A small model aircraft can land hard, and this cover closes the underside of its servo. All sizes in mm, from the centre of the cover's outer face, Z up into the servo.

- It meets a 28 x 13 case at Z 6. Short lips on that case enter the cover, within 25.9 x 10.9: 0.9 deep at the +X end, and down to Z 3.2 along both sides of the circuit board.
- Four 1.4 screws with 2.7 heads, 1.16 high, clamp it from below at (±12.4, ±4.9).
- A circuit board lies at Z 2.4 to 3.2, from X −11.8 to 0.15, 10.5 wide, with parts hanging up to 1.45 under it. Its two −X corners are cut away, 1.85 round the screws' axes, to leave room for screw posts. It must not break loose in a knock.
- A glued motor at X 6.4 ends at Z 1.3, its tags and wires at Z 0.95, and needs a catch too.
- A rubber grommet, 5.2 wide, leaves through the −X end between Z 2 and the joint.
- The servo enters a 28.5 x 13.5 cut-out, this end first, and may reach Z −2.9.
- 100,000 a year.

This is a shallow tray, injection moulded in PA6-GF30 with 0.8 mm walls and floor. Its rim is 27.7 x 12.7 mm, 0.15 mm inside the case on each side, so the cover never stands out past the case.

Solid posts in the corners take the screws through 1.6 mm holes. The heads sit in recesses 0.4 mm deep and stand out by 0.76 mm, inside the room allowed.

Board and motor are already fixed, so the cover must not press on them. Four ledges end 0.1 mm under the board's edges, and a 2.4 mm round rest ends 0.1 mm under the motor. They touch only in a knock. The space between the ledges stays free for the parts under the board, 1.6 mm high.

The grommet's notch is open at the rim, so the lead drops in sideways. It widens by 0.05 mm a side towards the joint, and the mould's core forms it without a slide.

CAD program (CadQuery, mm):

```python
"""Bottom cover."""

from math import radians, tan
import cadquery as cq

CORNER = 1.0
DRAFT = 0.5
LOWER_SEAM = 6.0
WALL = 0.8
ROOM_CORNER, INNER_R = 0.4, 0.25
PLAY = 0.05  # what the grommet's notch widens by, a side, up to the rim
SCREW_X, SCREW_Y = 12.4, 4.9
POST_R = 1.6  # round each case screw
SCREW_HOLE = 1.6
STAGE_1_CENTRES = 5.9
STAGE_4_CENTRES = 7.0
OUTPUT_X = -6.5
LONG_PIN_X = OUTPUT_X + STAGE_4_CENTRES
MOTOR_X = LONG_PIN_X + STAGE_1_CENTRES
DECK_UNDER = 13.6
BASE_L, BASE_W, BASE_EDGE = 27.7, 12.7, 0.35
FLOOR = 0.8
HEAD_RECESS, HEAD_RECESS_R = 0.4, 1.5
LEDGE_PITCH, LEDGE_L, LEDGE_W, LEDGE_GAP = 5.0, 1.6, 0.9, 0.1  # they catch the board in a knock
MOTOR_REST_D = 2.4  # it catches the motor
MOTOR_L = 12.0
MOTOR_TAIL_H = 0.3
BOARD_Z = 2.4  # 1.6 over the floor, for parts of 1.45 at most
NOTCH_W, NOTCH_Z = 5.2, 2.0
SCREW_PLACES = [(sx * SCREW_X, sy * SCREW_Y) for sx in (-1, 1) for sy in (-1, 1)]
ON_BASE = (True, True, False)


def drawn_in(height):
    """What a drafted wall leans in over that height."""
    return height * tan(radians(DRAFT))


def drafted(outline, z_from, z_to):
    """The outline at z_from, extruded to z_to with its walls leaning in."""
    return cq.Workplane("XY", origin=(0, 0, z_from)).placeSketch(outline).extrude(z_to - z_from, taper=DRAFT)


def case_outline(length, width):
    return cq.Sketch().rect(length, width).vertices().fillet(CORNER).reset()


def room_outline(length, width, corner):
    """A room of the case, less its four screw posts."""
    return (
        cq.Sketch()
        .rect(length, width)
        .rarray(2 * (SCREW_X + POST_R), 2 * (SCREW_Y + POST_R), 2, 2)
        .rect(4 * POST_R, 4 * POST_R, mode="s")
        .reset()
        .vertices("not (>X or <X or >Y or <Y)")
        .fillet(POST_R)
        .reset()
        .vertices(">X or <X or >Y or <Y")
        .fillet(corner)
        .reset()
    )


cover = drafted(case_outline(BASE_L, BASE_W), LOWER_SEAM, 0).faces("<Z").edges().fillet(BASE_EDGE)
room = (
    drafted(room_outline(BASE_L - 2 * WALL, BASE_W - 2 * WALL, ROOM_CORNER), LOWER_SEAM, FLOOR)
    .faces("<Z")
    .edges()
    .fillet(INNER_R)
)
cover = cover.cut(room)

# ledges under the board and a rest under the motor
ledges = (
    cq.Workplane("XY", origin=(OUTPUT_X, 0, FLOOR))
    .rarray(LEDGE_PITCH, BASE_W - WALL - LEDGE_W, 2, 2)
    .box(LEDGE_L, LEDGE_W + WALL / 2, BOARD_Z - LEDGE_GAP - FLOOR, centered=ON_BASE)
)
motor_rest = (
    cq.Workplane("XY", origin=(MOTOR_X, 0, FLOOR))
    .circle(MOTOR_REST_D / 2)
    .extrude(DECK_UNDER - MOTOR_L - MOTOR_TAIL_H - LEDGE_GAP - FLOOR)
)
cover = cover.union(ledges).union(motor_rest)

# notch for the grommet
notch = (
    cq.Workplane("YZ", origin=(-BASE_L / 2, 0, 0))
    .polyline([
        (-NOTCH_W / 2, NOTCH_Z),
        (NOTCH_W / 2, NOTCH_Z),
        (NOTCH_W / 2 + PLAY, LOWER_SEAM),
        (-NOTCH_W / 2 - PLAY, LOWER_SEAM),
    ])
    .close()
    .extrude(2 * WALL)
)
cover = cover.cut(notch)

# corner recesses and holes of the case screws
recesses = (
    cq.Workplane("XY")
    .rarray(2 * (SCREW_X + HEAD_RECESS_R), 2 * (SCREW_Y + HEAD_RECESS_R), 2, 2)
    .rect(4 * HEAD_RECESS_R, 4 * HEAD_RECESS_R)
    .extrude(HEAD_RECESS)
    .edges("|Z")
    .fillet(HEAD_RECESS_R)
)
screw_hole = cq.Solid.makeCone(
    SCREW_HOLE / 2, SCREW_HOLE / 2 + drawn_in(LOWER_SEAM - HEAD_RECESS), LOWER_SEAM - HEAD_RECESS
)
screw_holes = (
    cq.Workplane("XY", origin=(0, 0, HEAD_RECESS))
    .pushPoints(SCREW_PLACES)
    .eachpoint(lambda loc: screw_hole.moved(loc), True)
)
cover = cover.cut(recesses).cut(screw_holes)

result = cover
```
